Our wafer probe station stands on a bench that rolls into place on castors and is then levelled on four screw feet. Please design the piece that closes the lower end of a leg and takes its foot.

The leg is a mild steel square tube, 50 mm outside with a 3 mm wall and outer corners of 4.5 mm radius. It belongs to a welded frame. The foot has an M12 stud, 50 mm long, on the leg's axis, and is turned from below with a spanner. The tube above is empty.

The station weighs an estimated 350 kg. On an uneven floor two diagonal legs may carry all of it, so reckon with 350 × 9.81 / 2 = 1720 N on one foot. The room is a dry laboratory. With 100 stations a year we need 400 pieces.

The foot pushes up with as much as 1720 N on the leg's axis, where the open tube has no metal for a thread. So a plate across the tube's end carries it.

It is laser-cut from mild steel S235, which welds to the leg, then tapped, and coated together with the frame. At 50 mm square with 4.5 mm corners it follows the tube's outline, and no edge stands out.

The thread sets the thickness. 12 mm gives the M12 stud a grip as long as its diameter, 12 / 1.75 = nearly 7 turns. Bending is then no concern: across the tube's 44 mm opening, 1720 × 44 / 4 = 18,900 N mm acts on a drilled section of (50 − 12) × 12² / 6 = 912 mm³, which gives 21 MPa.

The thread runs right through, so the stud can rise into the empty tube as the foot is screwed in.

The part in CadQuery (millimetres):

```python
"""Leg sole."""

import cadquery as cq

TUBE = 50
TUBE_R = 4.5
SOLE_T = 12
FOOT_THREAD = 12

result = (
    cq.Workplane("XY")
    .rect(TUBE, TUBE)
    .extrude(SOLE_T)
    .edges("|Z")
    .fillet(TUBE_R)
    .faces(">Z")
    .workplane(origin=(0, 0, SOLE_T))
    .hole(FOOT_THREAD)
)
```
